This is the running band of a 90 kg stair-climbing robot, one per side. It runs over three pneumatic tyres in line, 240 mm in diameter, 84 mm wide and 300 mm apart. They drive it by friction and tension it when pumped up, as they would grow to 246 mm without it. The axles should stand about 140 mm above the ground.

The pull is carried by an endless woven aramid belt, 74 × 1.2 mm, which becomes part of the band. Twenty steel guides, equally spaced, cross the band on its inner side; each is 18 mm wide and 2 mm thick, and lies directly against the aramid. Two 4 mm rivets, 24 mm either side of the middle, hold each guide through eyes in the aramid; their heads and their upset tails are each 2.4 mm high. The tyres mustn't run on steel, nor the rivets on the ground.

Drive force is 360 N a side, 720 at peak, on stairs up to 40°, in mud and wet. 200 a year.

The band must grip stair edges outside and tyres inside, so it is natural rubber, moulded round the aramid, which takes the pull. Rubber alone would stretch and lose its tension.

The axle height leaves 20 mm under the tyre: a 7 mm belt and 13 mm cleats. Forty cleats at about 49 mm pitch put one over each guide and one between. They taper from 29 mm at the root to 16 at the top, which stiffens them against a stair edge and frees them from the mould. The band is 80 mm wide, just inside the tyre's width.

Seats 4.6 mm deep and 18.5 mm wide cross the inner face at every second cleat. A guide 2 mm thick then lies 2.6 mm below the surface, out of the tyre's reach, and the aramid runs directly over it. On a plain guide the rivets' 2.4 mm tails would end only 0.2 mm below the surface, and the pumped-up tyres would press on them. The guides' designer is therefore asked to countersink the rivet holes to 7 mm, 1.5 mm deep, on the tyres' side. The tails are upset flush in them, from about 1.5 mm of shank beyond the guide, which leaves the full 2.6 mm. The band's seats and holes suit this as they are. The rivets pass through the thick cleats, where pockets 8 mm wide keep their heads 3 mm below the tread.

The model, in FreeCAD:

```python
"""Track."""

import math

import FreeCAD as App
import Part
from FreeCAD import Vector

SIDES = (-1, 1)
AXLE_PITCH = 300
TYRE_D = 240
TRACK_W, BELT_T, CLEAT_H, CLEAT_ROOT, CLEAT_TOP, CLEATS = 80, 7, 13, 29, 16, 40
GUIDE_T = 2
GUIDE_W = 18
GUIDE_SEAT = 4.6
GUIDE_SEAT_W = GUIDE_W + 0.5
CARCASS_W, CARCASS_T, CARCASS_EYE = 74, 1.2, 6  # the guides are riveted through the track's woven carcass
RIVET_Y, RIVET_GRIP, RIVET_SHOULDER = 24, 12, 0.3
RIVET_SINK = BELT_T + CLEAT_H - GUIDE_SEAT + GUIDE_T - RIVET_GRIP


def pos(x, y, z):
    return App.Placement(Vector(x, y, z), App.Rotation())


def rot_y(angle):
    return App.Placement(Vector(0, 0, 0), App.Rotation(Vector(0, 1, 0), angle))


def placed(shape, places):
    """A copy of the shape at each place."""
    return [shape.transformed(place.toMatrix()) for place in places]


def outline(*corners):
    """A closed polygon through (x, z) corners."""
    points = [Vector(x, 0, z) for x, z in corners]
    return Part.makePolygon(points + points[:1])


def slot(r):
    """A slot of end radius r round both axles, in (x, z)."""
    a = AXLE_PITCH
    return Part.Wire([
        Part.LineSegment(Vector(-a, 0, r), Vector(a, 0, r)).toShape(),
        Part.Arc(Vector(a, 0, r), Vector(a + r, 0, 0), Vector(a, 0, -r)).toShape(),
        Part.LineSegment(Vector(a, 0, -r), Vector(-a, 0, -r)).toShape(),
        Part.Arc(Vector(-a, 0, -r), Vector(-a - r, 0, 0), Vector(-a, 0, r)).toShape(),
    ])


def along_y(wire, y0, y1):
    """Extrudes a wire drawn in (x, z)."""
    return Part.Face(wire).extrude(Vector(0, y1 - y0, 0)).translated(Vector(0, y0, 0))


def holes(d, depth, places):
    """Flat-bottomed or through holes, down from each place."""
    return placed(Part.makeCylinder(d / 2, depth, Vector(0, 0, -depth)), places)


def cleat_places():
    """The cleats' places on the track's inner face: z points outward, x along the track."""
    r, run = TYRE_D / 2, 2 * AXLE_PITCH
    bend = math.pi * (r + BELT_T / 2)
    places = []
    for k in range(CLEATS):
        half, s = divmod(AXLE_PITCH + k * 2 * (run + bend) / CLEATS, run + bend)
        if s <= run:
            place = pos(s - AXLE_PITCH, 0, r)
        else:
            place = pos(AXLE_PITCH, 0, 0) * rot_y(180 * (s - run) / bend) * pos(0, 0, r)
        places.append(rot_y(180 * half) * place)
    return places


def rivet_places(cleat):
    return [cleat * pos(0, y, GUIDE_SEAT - GUIDE_T + RIVET_GRIP) for y in (-RIVET_Y, RIVET_Y)]


def track_blank():
    top, half = BELT_T + CLEAT_H, TRACK_W / 2
    cleat = along_y(outline((-CLEAT_ROOT / 2, BELT_T - 1), (CLEAT_ROOT / 2, BELT_T - 1), (CLEAT_TOP / 2, top), (-CLEAT_TOP / 2, top)), -half, half)
    crest = [e for e in cleat.Edges if e.CenterOfMass.z > top - 0.1 and abs(e.CenterOfMass.y) < 0.1]
    cleat = cleat.makeFillet(3, crest)
    seat = Part.makeBox(GUIDE_SEAT_W, TRACK_W, GUIDE_SEAT + 2, Vector(-GUIDE_SEAT_W / 2, -half, -2))
    belt = along_y(slot(TYRE_D / 2 + BELT_T), -half, half).cut(along_y(slot(TYRE_D / 2), -half, half))
    blank = belt.fuse(placed(cleat, cleat_places())).removeSplitter()
    return blank.cut(placed(seat, cleat_places()[::2])).removeSplitter()


def carcass_loop(height):
    """The carcass lies flat under each cleat, and runs taut to the next."""
    corners = [place.multVec(Vector(side * GUIDE_SEAT_W / 2, 0, height)) for place in cleat_places() for side in SIDES]
    return outline(*((corner.x, corner.z) for corner in corners))


def track_rivets():
    return [place for cleat in cleat_places()[::2] for place in rivet_places(cleat)]


def make_track_carcass():
    """The rubber keys through a woven eye round each rivet."""
    outer = along_y(carcass_loop(GUIDE_SEAT + CARCASS_T), -CARCASS_W / 2, CARCASS_W / 2)
    inner = along_y(carcass_loop(GUIDE_SEAT), -CARCASS_W / 2, CARCASS_W / 2)
    band = outer.cut(inner).removeSplitter()
    eye = Part.makeBox(CARCASS_EYE, CARCASS_EYE, RIVET_GRIP, Vector(-CARCASS_EYE / 2, -CARCASS_EYE / 2, -RIVET_GRIP))
    return band.cut(placed(eye, track_rivets())).removeSplitter()


track = track_blank()
track = track.cut(make_track_carcass()).removeSplitter()
track = track.cut(holes(4.1, RIVET_GRIP, track_rivets()))
head = Part.makeCylinder(4, RIVET_SINK + 1 - RIVET_SHOULDER, Vector(0, 0, RIVET_SHOULDER))
head = head.fuse(Part.makeCone(0, 4, 2.4, Vector(0, 0, RIVET_SHOULDER - 2.4)))
track = track.cut(placed(head, track_rivets())).removeSplitter()

result = track
Part.show(result)
```
